At the stern of a free-flooding underwater vehicle, a cross-plate ties two HDPE side plates together while a thruster outside each pushes with 90 N, 97 mm from that plate's inner face. In mm from the centreline and up from the ground, the side plates' inner faces stand at ±232 and their M6 bolts come in level at 128 and 230; two rear covers are screwed on with M5 at ±50 and ±195, 180 up, and shoulder covers from above with M5 at ±204. The belly lies at 72 and the deck at 277. The side plates end at 265, and over them the shoulder covers' undersides slope inward from ±243 at 266 up, rising 22 mm in 35. Water must pass to slots in the rear covers, 90 wide, centred at ±122.5 between 115 and 245 up; 12 are built a year in sea water.

Everything fastens to one flat plate or its edges, so it is routed from 15 mm HDPE. It then grows with the side plates when the temperature changes.

The side bolts enter the edge, where a thread in HDPE would creep. Each one meets a steel barrel nut in a 10.1 mm cross hole, 22 mm in from the edge, so the pull bears on solid plastic. The lighter cover screws go into heat-set M5 inserts.

Two openings of 105 × 140 mm, with 20 mm corners, let the stern flood and drain through the covers' slots. They leave a middle web 140 mm wide, uprights of 57 mm at the sides for the barrel nuts, and strips of over 30 mm above and below. The cover screws at ±50 and ±195 stand 20 mm from the openings' edges.

The model, in build123d:

```python
"""Stern bulkhead, drawn flat: x runs from the centreline and y up from the ground; z = 0 is the aft face, which the rear covers bear on, and z runs forward."""

from collections import namedtuple
from build123d import *

Z_BELLY = 70
Z_DECK = 292
PLATE = 15
SHEET = 2
Z_FLOOR, Z_CEILING = Z_BELLY + SHEET, Z_DECK - PLATE
STERN_SCREW_X = 204
STERN_SCREWS, STERN_SCREW_Z = (50, 195), 180
FRAME_X = 232
FRAME_REAR_TOP = 265
BULKHEAD_SCREW_Z, BARREL_X = (128, 230), 210
CLEARANCE = {3: 3.4, 4: 4.5, 5: 5.5, 6: 6.6, 8: 9}
INSERT = {5: (6.4, 10), 6: (8, 12)}  # hole and length of a heat-set insert; every thread in HDPE is one, or a barrel nut
X, Y, Z = Vector(1, 0, 0), Vector(0, 1, 0), Vector(0, 0, 1)


def both_sides(points):
    """A half outline, given from bottom to top, with its mirror image."""
    return [*points, *[(-p[0], *p[1:]) for p in reversed(points)]]


def outline(points, mode=Mode.ADD):
    """A polygon in the open sketch; a third number rounds that corner."""
    face = Face(Wire.make_polygon([p[:2] for p in points]))
    for x, y, r in (p for p in points if len(p) == 3):
        face = face.fillet_2d(r, [face.vertices().sort_by_distance((x, y, 0))[0]])
    add(face, mode=mode)


def prism(points, plane, start, stop, mode=Mode.ADD):
    with BuildSketch(plane.offset(start)) as sketch:
        outline(points)
    extrude(sketch.sketch, amount=stop - start, dir=plane.z_dir, mode=mode)


def pad(size, at, plane, start, stop, mode=Mode.ADD, grow=0):
    """A rounded rectangle (length, width, corner), raised or sunk."""
    with BuildSketch(plane.offset(start)) as sketch:
        with Locations(at):
            RectangleRounded(size[0] + 2 * grow, size[1] + 2 * grow, size[2] + grow)
    extrude(sketch.sketch, amount=stop - start, dir=plane.z_dir, mode=mode)


Drilling = namedtuple("Drilling", "use at way d depth through thread reach head sink ream")
DRILLED = []  # the hole table of the piece that was built last


def drilled(use, spots, way, d, depth, through=True, thread=0, reach=0, head=None, sink=0, ream=False):
    """Holes of diameter d, with a thread that is reach deep, a counterbore (diameter, depth) or a countersink."""
    mouth = [(head[0] / 2, 0), (head[0] / 2, -head[1]), (d / 2, -head[1])] if head else [(sink / 2, 0), (d / 2, (d - sink) / 2)] if sink else [(d / 2, 0)]
    if thread:
        mouth = [(thread / 2, 0), (thread / 2, -reach)] + [(d / 2, -reach)] * (not through)
    foot = [(d / 2, -depth)] * (not (thread and through)) + [(0, -depth - (0 if through else 0.3 * d))]
    tool = Solid.revolve(Face(Wire.make_polygon([(r, 0, z) for r, z in [(0, 0), *mouth, *foot]])), 360, Axis.Z)
    with Locations(*[Plane(at, z_dir=-way) for at in spots]):
        add(tool, mode=Mode.SUBTRACT)
    DRILLED.extend(Drilling(use, Vector(at), way, d, depth, through, thread, reach, head, sink, ream) for at in spots)


def seated(use, size, spots, way, depth, through=False):
    """Holes for heat-set inserts."""
    drilled(use, spots, way, INSERT[size][0], depth, through)


def barrel_nut_holes():
    drilled("barrel nuts", [(side * BARREL_X, z, PLATE) for side in (-1, 1) for z in BULKHEAD_SCREW_Z], -Z, 10.1, PLATE)
    for side in (-1, 1):
        drilled("frame bolts", [(side * FRAME_X, z, PLATE / 2) for z in BULKHEAD_SCREW_Z], -X * side, CLEARANCE[6], 35, through=False)


with BuildPart() as bulkhead:
    prism(both_sides([(FRAME_X, Z_FLOOR), (FRAME_X, FRAME_REAR_TOP), (216, Z_CEILING)]), Plane.XY, 0, PLATE)
    for side in (-1, 1):
        pad((105, 140, 20), (side * sum(STERN_SCREWS) / 2, STERN_SCREW_Z - 5), Plane.XY, 0, PLATE, Mode.SUBTRACT)
    seated("stern cover screws", 5, [(side * x, STERN_SCREW_Z, PLATE) for side in (-1, 1) for x in STERN_SCREWS], -Z, PLATE, through=True)
    barrel_nut_holes()
    seated("shoulder screws", 5, [(side * STERN_SCREW_X, Z_CEILING, PLATE / 2) for side in (-1, 1)], -Y, 12)

result = bulkhead.part
```
